Between two links of a robot arm runs a turning seam, with screws behind it. This ring is the outer seal of the seam.
- Datum: the step on the flange's rim, where the ring stands. The rim is Ø116.5.
- Inside it is a smooth plastic sleeve, Ø112.7, that turns with the flange.
- The housing's end face lies 5.1 mm from the datum. It reaches from Ø113.6 to Ø117, with edges broken by 0.15 mm, and turns against the ring at up to 180°/s. That face is greased; the step on the rim is dry.
- Fitted, the ring is flush with the Ø117 housing.
- On one side the housing's port leaves the barrel right at the seam, and takes up about 100° of it.
- On the flange's side of the datum, rim and link go on at about Ø116.5, free all round for at least 7.6 mm.
- For service it must slip onto the housing's barrel, to bare the screws.
- IP54, indoors; 9,000 a year.

The ring has to grip one side, slide on the other and stretch over the barrel, so it is NBR, compression moulded.

It is moulded with a 112.1 mm bore and 116.4 mm outside. On the Ø112.7 sleeve it stretches by 0.5 %, which centres it and brings its outside to Ø117. That presses it on the smooth sleeve with only about 2 N in all, too little to keep it from turning. The lip's squeeze does that: it presses the foot on the rim as hard as the lip on the housing, and the foot is dry while the lip is greased.

Parked on the barrel it stretches by 4.4 %. But it can't slip on where the port is, and the screws there stay covered. To bare them all, it must go the other way, over the rim and onto the link: there it stretches by 3.9 %, and its 5.45 mm fit in the free 7.6 mm.

The body is 2.15 mm wide and 3.85 mm high, and stops 1.25 mm short of the housing. Only a lip touches: 1.6 mm high, tapering from 1.2 mm at the root to 0.4 mm at the tip. The free height of 5.45 mm in a 5.1 mm seam squeezes the lip by 0.35 mm, 22 % of its height. A narrow line of contact drags less than a full face would, and it runs near the middle of the housing's face, clear of the broken edges.

The part in FreeCAD (millimetres):

```python
"""Large flat ring. Z is the joint's axis, with the origin inside the housing: the step on the flange's rim is at z = -62.6, and the lip points to +Z."""

import FreeCAD as App
import Part
from FreeCAD import Vector


class Large:
    """The module of base, shoulder and elbow."""

    r, out = 58.5, 65  # barrel radius; output face from the origin
    flange_t, gap, ring_d, ring_play = 3, 4.5, 112.7, 0.9  # the seam; the play lets the PTFE grow by 70 K


RING_PILOT, RING_STRETCH = 0.6, 0.3  # the step that centres a slide ring; what a flat ring's radius grows as it goes on
LIP_H, LIP_ROOT, LIP_TIP, LIP_SQUEEZE = 1.6, 1.2, 0.4, 0.35  # of the flat rings
# the heights that follow, from the output end to the cap
Large.rim_top = -Large.out + Large.flange_t
Large.end = Large.rim_top + Large.gap
Large.lip_r = ((Large.ring_d + Large.ring_play) / 2 + Large.r) / 2 - Large.ring_play / 8  # fitted and cold; it moves out to the middle of its face as the slide ring warms


def turned(profile):
    """Revolves a list of (radius, z) about Z."""
    points = [Vector(r, 0, z) for r, z in profile]
    section = Part.Face(Part.makePolygon(points + points[:1]))
    return section.revolve(Vector(0, 0, 0), Vector(0, 0, 1), 360)


def flat_ring_profile(s):
    """Drawn as moulded. Stretched over the slide ring, it stands on the flange's rim, flush with the barrel, and its greased lip runs on the housing's end face."""
    bore, r, lip = (fitted - RING_STRETCH for fitted in (s.ring_d / 2, s.r, s.lip_r))
    foot, tip = s.rim_top - RING_PILOT, s.end + LIP_SQUEEZE
    root = tip - LIP_H
    return [(bore, foot), (r, foot), (r, root), (lip + LIP_ROOT / 2, root), (lip + LIP_TIP / 2, tip), (lip - LIP_TIP / 2, tip), (lip - LIP_ROOT / 2, root), (bore, root)]


profile = flat_ring_profile(Large)

result = turned(profile)
Part.show(result)
```
